- This hood covers three live contacts and their cable terminals at the handle end of a 690 V switch. A 12 mm finger must not get in from the front.
- Datum: centre of the switch's back, y toward the handle, z forward. Poles at x 0, ±82.
- Base: walls end at z 95, with notches 4.4 wide at y 50 and 86 in the side walls. Phase barriers end at z 93. Their inner faces lean from x ±36 at the floor to ±36.6 at z 74 and ±36.8 at the top, with a groove 1.2 deep under z 74, around y 102.
- Fuse blades 6 thick swing in from the front, out to y 76 and down to z 57.
- Cover barriers, x ±41.2 to 44, dip to z 46 and stand on the base up to y 62.
- Three arc chambers, 45 wide, sit on top from y 60 to 92. Side ledges reach 24 from the pole line, upper face at z 111.
- Cables up to 40 wide enter from +y at z 30 and above.
- Cooling air must pass from terminals to fuses.
- 20,000 a year.

The hood needs insulation, flame resistance and springy hooks, so it is injection-moulded in PA6-GF30 V0 with 2 mm walls.

Blade slots are 9 mm wide: 1.5 mm clear each side of a blade at the deck, yet too narrow for the finger. Two further slots, 6 mm wide, admit the cover's barriers. Partitions beside them rise to z 105 and overlap those barriers.

Two hooks snap into the base's grooves, and side tabs drop into its wall notches. A window above each hook lets the mould form the barb and lets a screwdriver free it later. Six more clips, 8 mm wide, hold the arc chambers. Their noses reach 0.9 mm over the ledges and are formed through slots in the deck.

Cable mouths are about 50 mm wide at their open lower edge. Two ports of 5 x 20 mm per pole in the front wall pass air on to the fuses. Walls 25 mm high in front of the chambers keep their contents in.

The model, in FreeCAD:

```python
"""Upper shroud."""

from math import radians, sqrt, tan
import FreeCAD as App
import Part
from FreeCAD import Vector

DRAFT = 0.5
PITCH = 82
POLES = (-PITCH, 0, PITCH)
SIDES = (-1, 1)
HALF_W, HALF_L, DECK = 127, 135, 95
RIB_TOP = 24
BARRIER_Y = (45, 120)
CATCH_X = 38
CATCH_Z = (66, 74)
REST_Y = (54, 64)
BLADE_Z = 57
SKIN = 2
SHROUD_W, SHOULDER = 116, 8
SHROUD_FRONT, SKIRT_Z, APRON_W, APRON_GAP = 42, 57, 122, 0.3
SHROUD_END = 148
SHROUD_HOLE_X, SHROUD_HOLE_Y = 50, 133
BLADE_SLOT_W, BLADE_SLOT_END, BLADE_SLOT_Z = 9, 80, BLADE_Z - 4
FIN_WAY_W, FIN_WAY_END, FIN_WAY_Z = 6, REST_Y[1], 43
HOOK_Y, HOOK_W, HOOK_X = 102, 10, (34.2, 36.2)  # snap hooks under the windows
TAB_Y, TAB_W, TAB_END = (50, 86), 4, 126
WING_END = 92
PARTITION_X, PARTITION_TOP, PARTITION_END = (38.2, 41), 105, 60
LAP_X, LAP_END = (33.6, 36.2), BARRIER_Y[0] + 12  # ribs that lap the base's phase barriers
PORT_X, PORT_Z = (19.5, 24.5), (60, 80)
BARB_Z = CATCH_Z[1] - 0.4
FIELD_Y, PROBE_HOLES = 121, [(-101, 100), (-10, 100), (101, 100)]
CHAMBER_W, CHAMBER_H, CHAMBER_Y = 45, 28, (60, 92)
CHAMBER_LEDGE_X = CHAMBER_W / 2 + 1.5
CLIP_Y, CLIP_W, CLIP_H = 72, 8, 16
CLIP_X, CLIP_Z = CHAMBER_LEDGE_X + 0.3, DECK + CLIP_H + 0.1
FIN_X = (41.2, 44)

UP, DOWN = Vector(0, 0, 1), Vector(0, 0, -1)


def pair(xs, pole=0):
    """A range of x and its twin across a pole."""
    return [sorted(pole + side * x for x in xs) for side in SIDES]


def outline(points):
    """A flat face with its corners at points."""
    return Part.Face(Part.makePolygon(points + points[:1]))


def both(half):
    """The points of one side, led by their twins across x = 0."""
    return [(-x, y) for x, y in half[::-1]] + half


def web(points, xs, z, angle=DRAFT):
    """A (y, z) outline that fills xs at height z; it narrows upward by the draft, or downward if that is negative."""
    bottom, top = min(p[1] for p in points) - 1, max(p[1] for p in points) + 1
    low, high = (tan(radians(angle)) * (level - z) for level in (bottom, top))
    body = outline([Vector(-2 * HALF_W, y, h) for y, h in points]).extrude(Vector(4 * HALF_W, 0, 0))
    width = [(xs[0] + low, bottom), (xs[1] - low, bottom), (xs[1] - high, top), (xs[0] + high, top)]
    return body.common(outline([Vector(x, -2 * HALF_L, h) for x, h in width]).extrude(Vector(0, 4 * HALF_L, 0)))


def drafted(xs, ys, start, end, angle=DRAFT):
    """A block from one height to another, narrowing by the draft."""
    inset = abs(end - start) * tan(radians(angle))
    points = [(ys[0], start), (ys[1], start), (ys[1] - inset, end), (ys[0] + inset, end)]
    return web(points, xs, start, angle if end > start else -angle)


def hood_plan(z, inset, front):
    """The outline of the hood at height z, so far inside its skin."""
    lean = (z - RIB_TOP) * tan(radians(DRAFT))
    x, y = SHROUD_W - inset, WING_END - inset
    wing, tip = APRON_W - inset - lean, SHROUD_END - inset - lean
    mid = lean / sqrt(2)
    half = [(wing, front + lean), (wing, y - lean), (x, y - lean), (x - mid, y - mid), (x - lean, y), (x - lean, tip)]
    p = [Vector(a, b, z) for a, b in both(half)]
    return Part.Wire([
        Part.makePolygon(p[:2]),
        Part.Arc(p[1], p[2], p[3]).toShape(),
        Part.makePolygon(p[3:9]),
        Part.Arc(p[8], p[9], p[10]).toShape(),
        Part.makePolygon(p[10:] + p[:1]),
    ])


def hood_body(start, end, inset, front, radius):
    """The hood between two heights, with its top edges rounded."""
    body = Part.makeLoft([hood_plan(start, inset, front), hood_plan(end, inset, front)], True, True)
    return body.makeFillet(radius, [e for e in body.Edges if e.CenterOfMass.z > end - 0.1])


def shoulders(inset):
    """The bevels along both sides of the upper terminal cover, so far inside its skin."""
    x, drop = SHROUD_W - SHOULDER, inset * sqrt(2)
    bevel = [(x, DECK - drop), (x + 2 * SHOULDER, DECK - 2 * SHOULDER - drop), (x + 2 * SHOULDER + 1, DECK + 4 - drop), (x - 4, DECK + 4 - drop)]
    return [web(bevel, sorted((side * (WING_END - 0.8 - inset), side * 2 * WING_END)), DECK, -DRAFT).rotated(Vector(), UP, 90 * side)
            for side in SIDES]


def ports():
    """Cooling air passes from the terminals to the fuses through these."""
    return [drafted(xs, PORT_Z, -SHROUD_FRONT, -SHROUD_FRONT - 2 * SKIN, 2).rotated(Vector(), Vector(1, 0, 0), 90)
            for pole in POLES for xs in pair(PORT_X, pole)]


def shroud():
    """Hood over one row of contacts, with its cable mouths toward +y."""
    tip, under, inner = SHROUD_END, DECK - SKIN, SHROUD_FRONT + SKIN
    lean = (under - RIB_TOP) * tan(radians(DRAFT))
    room = hood_body(SKIRT_Z - 1, under, SKIN, inner, 0.5).cut(shoulders(SKIN))
    hood = hood_body(SKIRT_Z, DECK, 0, SHROUD_FRONT, 1).cut(room).cut(shoulders(0))

    # only the front wall reaches down to the apron
    rise = (SKIRT_Z - RIB_TOP) * tan(radians(DRAFT))
    wall = [(SHROUD_FRONT, RIB_TOP), (inner, RIB_TOP), (inner + rise, SKIRT_Z), (SHROUD_FRONT + rise, SKIRT_Z)]
    hood = hood.fuse(web(wall, (-APRON_W, APRON_W), RIB_TOP)).removeSplitter()
    hood = hood.fuse(drafted((-APRON_W, APRON_W), (APRON_GAP, inner - 1), RIB_TOP, RIB_TOP + SKIN)).removeSplitter()

    cuts = []
    for pole in POLES:
        mouth = outline([Vector(pole + x, tip - SKIN - 1, z) for x, z in both([(22, DECK - 7), (25, SKIRT_Z - 1)])])
        mouth = mouth.extrude(Vector(0, 2 * (SKIN + 1), 0))
        corners = [e for e in mouth.Edges if e.CenterOfMass.z > DECK - 8 and e.BoundBox.YLength > SKIN]
        cuts.append(mouth.makeFillet(3, corners))
    for pole in POLES:  # ways for the blades
        cuts.append(drafted((pole - BLADE_SLOT_W / 2, pole + BLADE_SLOT_W / 2), (SHROUD_FRONT - 3, BLADE_SLOT_END), DECK, BLADE_SLOT_Z))
    for side in SIDES:  # ways for the cover's phase barriers
        x = side * sum(FIN_X) / 2
        cuts.append(drafted((x - FIN_WAY_W / 2, x + FIN_WAY_W / 2), (SHROUD_FRONT - 3, FIN_WAY_END), DECK, FIN_WAY_Z))
    for y in TAB_Y:  # the skirt is slit under each tab
        slit = both([(TAB_W / 2, under), (TAB_W / 2 + 2, SKIRT_Z - 1)])
        cuts.append(outline([Vector(-HALF_W, y + a, z) for a, z in slit]).extrude(Vector(2 * HALF_W, 0, 0)))
    hood = hood.cut(cuts)

    partition = [(APRON_GAP, RIB_TOP), (inner, RIB_TOP), (inner + lean, under), (PARTITION_END, under),
                 (PARTITION_END - 1, PARTITION_TOP), (APRON_GAP + 1, PARTITION_TOP)]
    lap = [(inner - 0.5, RIB_TOP), (LAP_END - 1, RIB_TOP), (LAP_END, under), (inner - 0.5, under)]
    ribs = [web(partition, xs, RIB_TOP) for xs in pair(PARTITION_X)]
    ribs += [web(lap, xs, under, -DRAFT) for xs in pair(LAP_X)]
    hood = hood.fuse(ribs).removeSplitter()
    hood = hood.cut(ports())

    # a screwdriver frees the hooks through these windows
    hook_y = (HOOK_Y - HOOK_W / 2, HOOK_Y + HOOK_W / 2)
    hood = hood.cut([drafted(xs, hook_y, DECK, under, 0) for xs in pair((HOOK_X[1], HOOK_X[1] + 3))])
    hook = [(HOOK_X[0], under), (HOOK_X[0] + 0.3, BARB_Z - 5), (HOOK_X[1], BARB_Z - 5), (CATCH_X - 0.5, BARB_Z - 1),
            (CATCH_X - 0.5, BARB_Z), (HOOK_X[1] + 0.2, BARB_Z), (HOOK_X[1], under)]
    hook = web(hook, (-HOOK_W / 2, HOOK_W / 2), under, -3)
    extras = [hook.rotated(Vector(), UP, 90 * side).translated(Vector(0, HOOK_Y, 0)) for side in SIDES]
    for y in TAB_Y:
        extras += [drafted(xs, (y - TAB_W / 2, y + TAB_W / 2), under, DECK) for xs in pair((TAB_END - 5.5, TAB_END))]
    hood = hood.fuse(extras).removeSplitter()

    holes = []
    for side in SIDES:
        top = Vector(side * SHROUD_HOLE_X, SHROUD_HOLE_Y, DECK)
        holes.append(Part.makeCylinder(2.5, SKIN, top, DOWN))
        holes.append(Part.makeCone(4, 0, 4 / tan(radians(130 / 2)), top, DOWN))
    return hood.cut(holes)


def slot(length, width, z, inset):
    """The outline of the label field at height z, so far inside its rim."""
    x, r = (length - width) / 2, width / 2 - inset
    a, b = Vector(-x, FIELD_Y - r, z), Vector(x, FIELD_Y - r, z)
    c, d = Vector(x, FIELD_Y + r, z), Vector(-x, FIELD_Y + r, z)
    return Part.Wire([
        Part.makePolygon([a, b]),
        Part.Arc(b, Vector(x + r, FIELD_Y, z), c).toShape(),
        Part.makePolygon([c, d]),
        Part.Arc(d, Vector(-x - r, FIELD_Y, z), a).toShape(),
    ])


hood = shroud()
field = Part.makeLoft([slot(182, 13, DECK - 0.4, 0.4 * tan(radians(55))), slot(182, 13, DECK, 0)], True, True)
hood = hood.cut([field] + [Part.makeCylinder(3, SKIN, Vector(x, y, DECK), DOWN) for x, y in PROBE_HOLES])

# these walls shut the arc plates in
walls = [drafted(xs, (CHAMBER_Y[0] - 2, CHAMBER_Y[0] - 0.1), DECK, DECK + CHAMBER_H - 3)
         for pole in POLES for xs in pair((10, CHAMBER_W / 2), pole)]
# ridge behind the chambers
ridge = drafted((-PITCH - CHAMBER_W / 2, PITCH + CHAMBER_W / 2), (CHAMBER_Y[1] + 0.1, CHAMBER_Y[1] + 1.6), DECK, DECK + 2)
hood = hood.fuse(walls + [ridge]).removeSplitter()

x, z = CLIP_X, CLIP_Z
hood = hood.cut([drafted(xs, (CLIP_Y - CLIP_W / 2, CLIP_Y + CLIP_W / 2), DECK, DECK - SKIN, 0)
                 for pole in POLES for xs in pair((x - 3.5, x), pole)])
clip = [(x, DECK), (x - 0.2, z), (x - 1.2, z), (x - 1.2, z + 1), (x, z + 4), (x + 1.1, z + 4), (x + 1.5, DECK)]
clip = web(clip, (-CLIP_W / 2, CLIP_W / 2), DECK, 3)
clips = [clip.rotated(Vector(), UP, 90 * side).translated(Vector(pole, CLIP_Y, 0)) for pole in POLES for side in SIDES]

result = hood.fuse(clips).removeSplitter()
Part.show(result)
```
